A bench boring machine stands on a pan of 3 mm weldable steel sheet, and this part stiffens the pan's deck under one wall of the machine's column. Measured from the inner face of the front skirt, the rear skirt's inner face is at 372 mm and the 3 mm column wall stands on the deck from 306 to 358 mm, directly above the part. The inside radius between deck and skirts is 3 mm, and the deck's underside is 37 mm above the bench, which the part must not touch. A hard pull on the machine's handle bends the part by 40 N m just ahead of the column, and a load on the table adds 200 N at mid-span. 2,000 are needed a year.

The part has to resist bending in a shallow space, so I stand a flat bar on edge: S235 plate, 371 x 25 x 5 mm. Its section modulus is 5 x 25² / 6 = 521 mm³. The pull gives 40,000 / 521 = 77 MPa and the table load 200 x 371 / 4 / 521 = 36 MPa. Even added together they stay under half of the steel's 235 MPa yield.

The height leaves 12 mm above the bench. The length leaves 0.5 mm at each skirt, so the rib drops in without fitting. Its two upper corners are cut off by 4 mm, because square corners would strike the 3 mm bend radius and hold the rib off the deck.

It is laser cut, with no holes or folds, then MIG welded under the deck and powder coated with the pan.

The part in OpenSCAD (millimetres):

```openscad
// Base rib, drawn lying flat. X runs to the rear from mid-length, 186 mm behind the front skirt's inner face; Y points up, with the edge under the deck at Y = 0.

$fn = 96;

SHEET = 3;
PLATE = 5;
BASE_FRONT = -200;
BASE_REAR = 178;
// ribs under the column's walls
RIB_L = BASE_REAR - BASE_FRONT - 2 * SHEET - 1;
RIB_H = 25;
BEND_CLIP = 4;

thickness = PLATE;

linear_extrude(height = thickness)
    polygon([
        [-RIB_L / 2, -RIB_H],
        [RIB_L / 2, -RIB_H],
        [RIB_L / 2, -BEND_CLIP],
        [RIB_L / 2 - BEND_CLIP, 0],
        [-RIB_L / 2 + BEND_CLIP, 0],
        [-RIB_L / 2, -BEND_CLIP]
    ]);
```
